Design the housing of a three-jaw air gripper for a robot wrist, 400 a year, light and holding 8 bar; heights run from its base, angles from its port side. The host has three M6 bolts (0, 120, 240°), put in from above, and two 5 mm dowels (90, 270°) on a 108 mm circle; below sit a cap (flange 99.5×3.5, spigot 81.28 to height 7.5, six M4 on an 89 mm circle from 30°, 3 mm pin at 180°), a 79.5 mm piston stopping at 35, and a 23.07×8 bush and 16×2.5 O-ring round a 15.94 rod. Above, 29.92×23.42 steel jaws slide at 60, 180 and 300° under a 120 mm plate at 75 (M8 screws 44 out, 22 either side of each jaw; 6 mm dowels 37.5 out between jaws), driven by a 14 mm high wedge (arms 18×34, flats at 20) that rises 12 mm between 48.5 and 74.5; add two G1/8 ports and places for two 4 mm round switches.

Cylinder, guides and mount share one block of 7075-T6, because steel would be too heavy on a wrist. I turn it from bar, so the 80 mm bore, the 81.4 cap seat and the 23 mm bush seat share an axis. Milling then comes from the top, the base and the port side, and hard anodising lets the steel jaws run directly on the aluminium.

The jaw channels are 30 x 23.5. The wedge's pocket is only 20 wide, which leaves a 5 mm ledge under each side of a jaw. Between the channels, three lands at 20.04 from the axis guide the wedge's flats.

Pockets 14.5 wide, with floors at 40.5, let the host's bolts in from above. The 3 mm airways sit at 9 and 32, just above the cap and just under the roof. Each switch groove has a 3.2 neck in front of a 4.2 round, and opens wide above 40.5 so that the switch can drop in.

The model, in CadQuery:

```python
"""Body."""

import math
import cadquery as cq

M4 = (4, 0.7, 3.3)
M8 = (8, 1.25, 6.8)
G1_8 = (9.73, 0.907, 8.8)  # ISO 228
DRILL_POINT = 118
PITCHES_PAST_TAP = 3
REAM_STOCK, REAM_ROOM = 0.2, 1.5  # on the diameter; drilled depth past the reamer
PIN_PRESS = 0.02  # holes for pressed dowels are reamed this much under size
MOUTH = 0.3  # chamfer on tapped and reamed holes
EDGE = 0.3  # broken edges
LEAD = 0.5  # lead-in of pilots and pockets
SEAL_LEAD, SEAL_LEAD_RISE = 1, 0.45  # lead-in for the cap's O-ring
JAWS = 3
JAW_ANGLES = [k * 360 / JAWS for k in range(JAWS)]
BETWEEN_JAWS = 180 / JAWS
STROKE = 12  # of the piston
END_GAP = 0.5  # over and under the wedge at the ends of its stroke
BODY_D, BODY_H = 120, 75
CHANNEL_W, CHANNEL_H = 30, 23.5
CHANNEL_Z = BODY_H - CHANNEL_H
POCKET_W, POCKET_Z = 14.5, 40.5
MOUNT_R, MOUNT_HOLE_D = 54, 6.6  # three M6 bolts on a 108 pitch circle
BASE_DOWEL_D, BASE_DOWEL_DEPTH, BASE_DOWEL_ANGLES = 5, 8, (90, 270)  # 5 H7
PORT_OFFSET, OPEN_PORT_Z, CLOSE_PORT_Z = 10, 9, 32
PORTS = [(-PORT_OFFSET, OPEN_PORT_Z), (PORT_OFFSET, CLOSE_PORT_Z)]
PORT_FACE_D, PORT_FACE_X, PORT_MOUTH = 16, 57.5, 0.6
PORT_THREAD_DEPTH = 7.5  # G1/8 to ISO 228
AIRWAY_D, AIRWAY_DEPTH = 3, 21
SENSOR_YS, SENSOR_R = (-19.5, -25.3), 56.5  # C-slots for 4 mm round magnetic switches
SENSOR_D, SENSOR_NECK_W = 4.2, 3.2
SENSOR_MOUTH_W, SENSOR_MOUTH_RISE = 5.5, 3.3
SENSOR_LIP_Z, SENSOR_END_Z = 40.5, 68.8
SENSORS = [(math.sqrt(SENSOR_R**2 - y**2), y) for y in SENSOR_YS]
BORE_D, ROOF_Z = 80, 35
SEAT_D, SEAT_END_Z = 81.4, 10.7  # the cap's seat takes in the lower airway, and is wider than the free piston seal
BORE_LEAD = 2.5  # 16 degree cone from the seat into the bore
ROD_HOLE_D = 16.4
BUSH_D = 23
BUSH_SEAT_DEPTH = 8.2
BUSH_SEAT_Z = ROOF_Z + BUSH_SEAT_DEPTH
ROD_GLAND_D = 20.4
ROD_GLAND_W = 3.2
CAP_RECESS_D, CAP_RECESS_DEPTH = 99.8, 3.7
CAP_SCREWS = 6
CAP_SCREW_R = 44.5
CAP_SCREW_START = 30
CAP_THREAD_DEPTH = 10
CAP_PIN_D = 3
CAP_PIN_DEPTH = 7.5
CAP_PIN_AT = (-CAP_SCREW_R, 0)
WEDGE_H = 14
GUIDE_R = 20
GUIDE_GAP = 0.04  # at each flat, before the land is anodised
WEDGE_Z = BODY_H - END_GAP - STROKE - WEDGE_H
CAVITY_Z = WEDGE_Z - END_GAP
CAVITY_W, CAVITY_REACH, CAVITY_CORNER = 20, 41, 5.5
LAND_R = GUIDE_R + GUIDE_GAP
PLATE_SCREW_X, PLATE_SCREW_Y = 44, 22
PLATE_THREAD_DEPTH = 20
DOWEL_R, DOWEL_D = 37.5, 6
DOWEL_DEPTH = 11.5


def turned(x, y, angle):
    c, s = math.cos(math.radians(angle)), math.sin(math.radians(angle))
    return x * c - y * s, x * s + y * c


def plate_screws(turn=0):
    """The six plate screws, a pair astride each jaw."""
    return [turned(PLATE_SCREW_X, side * PLATE_SCREW_Y, a + turn) for a in JAW_ANGLES for side in (-1, 1)]


def cap_screws():
    return [turned(CAP_SCREW_R, 0, CAP_SCREW_START + k * 360 / CAP_SCREWS) for k in range(CAP_SCREWS)]


def point_length(d):
    return d / 2 / math.tan(math.radians(DRILL_POINT / 2))


def tap_drill_depth(thread, depth):
    return depth + PITCHES_PAST_TAP * thread[1]


def revolved(points):
    """A turned solid, from the (diameter, z) corners of its half section."""
    return (
        cq.Workplane("XZ")
        .polyline([(d / 2, z) for d, z in points])
        .close()
        .revolve(360, (0, 0, 0), (0, 1, 0))
    )


def blind_hole(d, depth, drill_d, drill_depth, mouth=MOUTH):
    """A tapped or reamed hole down from z = 0, with its chamfer and the end of its drilling."""
    return revolved([(0, 0), (d + 2 * mouth, 0), (d, -mouth), (d, -depth), (drill_d, -depth), (drill_d, -drill_depth),
                     (0, -drill_depth - point_length(drill_d))])


def tapped_hole(thread, depth, mouth=MOUTH):
    return blind_hole(thread[0], depth, thread[2], tap_drill_depth(thread, depth), mouth)


def fitted_hole(d, depth, under=0):
    return blind_hole(d - under, depth, d - REAM_STOCK, depth + REAM_ROOM)


def drilled_hole(d, depth):
    return revolved([(0, 0), (d + 2 * MOUTH, 0), (d, -MOUTH), (d, -depth), (0, -depth - point_length(d))])


def upward(hole):
    return hole.rotate((0, 0, 0), (1, 0, 0), 180)


def copies(hole, points, z):
    """The hole at each (x, y) point, at height z."""
    return (
        cq.Workplane("XY", origin=(0, 0, z))
        .pushPoints(points)
        .eachpoint(lambda loc: hole.val().moved(loc), True)
    )


plate_thread, cap_thread, port_thread = tapped_hole(M8, PLATE_THREAD_DEPTH), tapped_hole(M4, CAP_THREAD_DEPTH), tapped_hole(G1_8, PORT_THREAD_DEPTH, PORT_MOUTH)
dowel_hole, pin_hole = fitted_hole(DOWEL_D, DOWEL_DEPTH, PIN_PRESS), drilled_hole(CAP_PIN_D, CAP_PIN_DEPTH)
base_dowel_hole = fitted_hole(BASE_DOWEL_D, BASE_DOWEL_DEPTH)

# cap recess and seat, cylinder, bush seat, rod seal gland and rod hole
body = revolved([
    (BODY_D, BODY_H), (BODY_D, EDGE), (BODY_D - 2 * EDGE, 0), (CAP_RECESS_D + 2 * EDGE, 0), (CAP_RECESS_D, EDGE), (CAP_RECESS_D, CAP_RECESS_DEPTH),
    (SEAT_D + 2 * SEAL_LEAD_RISE, CAP_RECESS_DEPTH), (SEAT_D, CAP_RECESS_DEPTH + SEAL_LEAD), (SEAT_D, SEAT_END_Z), (BORE_D, SEAT_END_Z + BORE_LEAD), (BORE_D, ROOF_Z),
    (BUSH_D + 2 * LEAD, ROOF_Z), (BUSH_D, ROOF_Z + LEAD), (BUSH_D, BUSH_SEAT_Z), (ROD_GLAND_D + 2 * EDGE, BUSH_SEAT_Z), (ROD_GLAND_D, BUSH_SEAT_Z + EDGE),
    (ROD_GLAND_D, BUSH_SEAT_Z + ROD_GLAND_W), (ROD_HOLE_D, BUSH_SEAT_Z + ROD_GLAND_W), (ROD_HOLE_D, CAVITY_Z - LEAD),
    (ROD_HOLE_D + 2 * LEAD, CAVITY_Z), (ROD_HOLE_D + 2 * LEAD, BODY_H)])

# jaw channels
channel = cq.Workplane("XY", origin=(0, 0, CHANNEL_Z)).box(BODY_D, CHANNEL_W, CHANNEL_H, centered=(False, True, False))
for a in JAW_ANGLES:
    body = body.cut(channel.rotate((0, 0, 0), (0, 0, 1), a + BETWEEN_JAWS))

# three-armed pocket for the wedge; between the channels it leaves three lands that guide it
arm = (
    cq.Workplane("XY", origin=(0, 0, CAVITY_Z))
    .box(CAVITY_REACH, CAVITY_W, BODY_H, centered=(False, True, False))
    .edges("|Z")
    .fillet(CAVITY_CORNER)
)
cavity = (
    cq.Workplane("XY", origin=(0, 0, CAVITY_Z))
    .polygon(JAWS, 2 * LAND_R / math.cos(math.pi / JAWS))
    .extrude(BODY_H)
    .rotate((0, 0, 0), (0, 0, 1), BETWEEN_JAWS)
)
for a in JAW_ANGLES:
    cavity = cavity.union(arm.rotate((0, 0, 0), (0, 0, 1), a + BETWEEN_JAWS))
body = body.cut(cavity)

# lead-in of channels and lands, and the broken edge at the plate's seam
body = body.faces(">Z").edges("%LINE").chamfer(EDGE)
body = body.cut(revolved([(BODY_D - 2 * EDGE, BODY_H), (BODY_D, BODY_H), (BODY_D, BODY_H - EDGE)]))

# bolt pockets and mounting holes
body = body.cut(
    cq.Workplane("XY", origin=(0, 0, POCKET_Z))
    .polarArray(MOUNT_R + POCKET_W, 0, 360, JAWS)
    .slot2D(3 * POCKET_W, POCKET_W)
    .extrude(BODY_H)
)
body = (
    body.copyWorkplane(cq.Workplane("XY", origin=(0, 0, POCKET_Z)))
    .polarArray(MOUNT_R, 0, 360, JAWS)
    .cskHole(MOUNT_HOLE_D, MOUNT_HOLE_D + 2 * MOUTH, 90)
)

# holes for the plate
body = body.cut(copies(plate_thread, plate_screws(BETWEEN_JAWS), BODY_H))
body = body.cut(copies(dowel_hole, [turned(DOWEL_R, 0, a) for a in JAW_ANGLES], BODY_H))

# holes for the cap and the host's dowels
body = body.cut(copies(upward(cap_thread), cap_screws(), CAP_RECESS_DEPTH))
body = body.cut(copies(upward(pin_hole), [CAP_PIN_AT], CAP_RECESS_DEPTH))
body = body.cut(copies(upward(base_dowel_hole), [turned(MOUNT_R, 0, a) for a in BASE_DOWEL_ANGLES], 0))

# air ports
port_faces = cq.Workplane("YZ", origin=(PORT_FACE_X, 0, 0)).pushPoints(PORTS)
body = body.cut(port_faces.circle(PORT_FACE_D / 2).extrude(PORT_FACE_D))
for y, z in PORTS:
    body = body.cut(port_thread.rotate((0, 0, 0), (0, 1, 0), 90).translate((PORT_FACE_X, y, z)))
    body = body.cut(cq.Workplane("YZ", origin=(PORT_FACE_X, y, z)).circle(AIRWAY_D / 2).extrude(-AIRWAY_DEPTH))

# sensor grooves: lipped below, open above so that a switch drops in
for x, y in SENSORS:
    body = body.cut(cq.Workplane("XY", origin=(x, y, 0)).circle(SENSOR_D / 2).extrude(SENSOR_END_Z))
    body = body.cut(cq.Workplane("XY", origin=(x, y, SENSOR_END_Z)).sphere(SENSOR_D / 2))
    for width, rise, start in ((SENSOR_NECK_W, 0, -SENSOR_D), (SENSOR_D, 0, SENSOR_LIP_Z), (SENSOR_MOUTH_W, SENSOR_MOUTH_RISE, -SENSOR_D)):
        body = body.cut(
            cq.Workplane("YZ", origin=(x + rise, y, (start + SENSOR_END_Z) / 2))
            .slot2D(SENSOR_END_Z - start + width, width, 90)
            .extrude(BODY_D / 2)
        )

result = body
```
